We need the edge that closes the gap between a pool cleaner's belly and the floor, so that suction holds the cleaner to a wall with 17 N at 3 kPa.

It goes under a rigid plate, 72.6 mm long in the direction of travel, 83.4 wide and 2.6 thick, whose underside is 13.2 mm above the floor. Just above the plate, the belly stands back more than 2 mm from its front and rear edges. The water inlet, 20 × 19 mm, opens through the plate 13 mm ahead of its middle. On each side a gearbox case has a recess, from 42 to 45.3 mm off the centre line, with its floor 11.5 mm above the pool floor and 1.8 mm of height.

The belly rocks by 1.75° each way, which lowers its leading edge by 1.2 mm. Brush rollers, 61 mm across, turn on axes 72 mm ahead of and behind the middle. Twigs and hard pieces up to 8 mm must get in from front and rear. It must go on and come off without tools. Pool water; 15,000 a year.

To hold 17 N at 3 kPa it must enclose about 57 cm². Inside its walls it measures 74.4 × 81 mm, or 60 cm², which gives 18 N.

It has to fold over debris and snap round a plate, so it is injection moulded in TPU. The curtain is 1.2 mm thick and ends 3 mm off the floor, or 1.8 mm at the leading edge when the belly rocks. Front and rear are slit into six flaps each, 12 mm wide, so a twig lifts one flap and the rest stay down.

The top is an open frame, 1.5 mm thick with six windows of 30 × 22 mm. The suction therefore bears on the rigid plate, and one window clears the inlet. The slits end 1 mm below the frame. That leaves 10.6 mm under them, 9.4 at the lowered edge and 8.2 with a flap folded under it, so 8 mm pieces just pass.

Front and rear walls run up past the plate and hook over it along their whole width. A lip on each side, 52 mm long, lies in the case's recess.

CAD program (CadQuery, mm):

```python
"""Suction skirt. A soft curtain whose slit flaps fold over nuts and twigs. It is an open frame that hooks on the rigid plate (SOLE), and its lips lie inside the gearbox cases.

X is travel, Y is height and Z runs across. X and Z start at the middle of the plate, and Y starts 0.5 mm above the pool floor."""

import cadquery as cq

LAP = 45
APRON_X, APRON_HALF, APRON_GAP, APRON_TOP, APRON_T, CURTAIN_T = 38.4, 41.7, 2.5, 12.6, 1.5, 1.2  # a gap of 2.5 here is 3 mm off the pool floor
APRON_WINDOW, APRON_TIE, APRON_LIP, FLAPS = (30, 22), 4, 52, 6
SOLE_Y = 14
SOLE_T = 2.6
HOOK = 2.4

under, wall, catch = APRON_TOP - APRON_T, APRON_X - APRON_T, SOLE_Y + SOLE_T / 2 + 0.3
half = [(wall, APRON_TOP), (wall, catch), (wall - HOOK, catch), (wall - HOOK, catch + 0.7), (wall, catch + 2.2), (APRON_X, catch + 2.2), (APRON_X, APRON_GAP)]

frame = cq.Workplane("XY").polyline([(-x, y) for x, y in half] + half[::-1]).close().extrude(APRON_HALF, both=True)
hollow = cq.Workplane("XY").box(2 * (APRON_X - CURTAIN_T), under, 2 * (APRON_HALF - CURTAIN_T), centered=(True, False, True))
lips = cq.Workplane("XY", origin=(0, under, 0)).box(APRON_LIP, APRON_T, 2 * LAP - 0.4, centered=(True, False, True))
windows = (
    cq.Workplane("XZ")
    .rarray(APRON_WINDOW[0] + APRON_TIE, APRON_WINDOW[1] + APRON_TIE, 2, 3)
    .rect(*APRON_WINDOW)
    .extrude(-APRON_TOP)
    .edges("|Y")
    .fillet(2)
)
slits = (
    cq.Workplane("XZ")
    .rarray(1, (2 * (APRON_HALF - CURTAIN_T) - 2) / FLAPS, 1, FLAPS + 1)
    .rect(2 * APRON_X, 1)
    .extrude(1 - under)
)

result = frame.cut(hollow).union(lips).cut(windows).cut(slits)
```
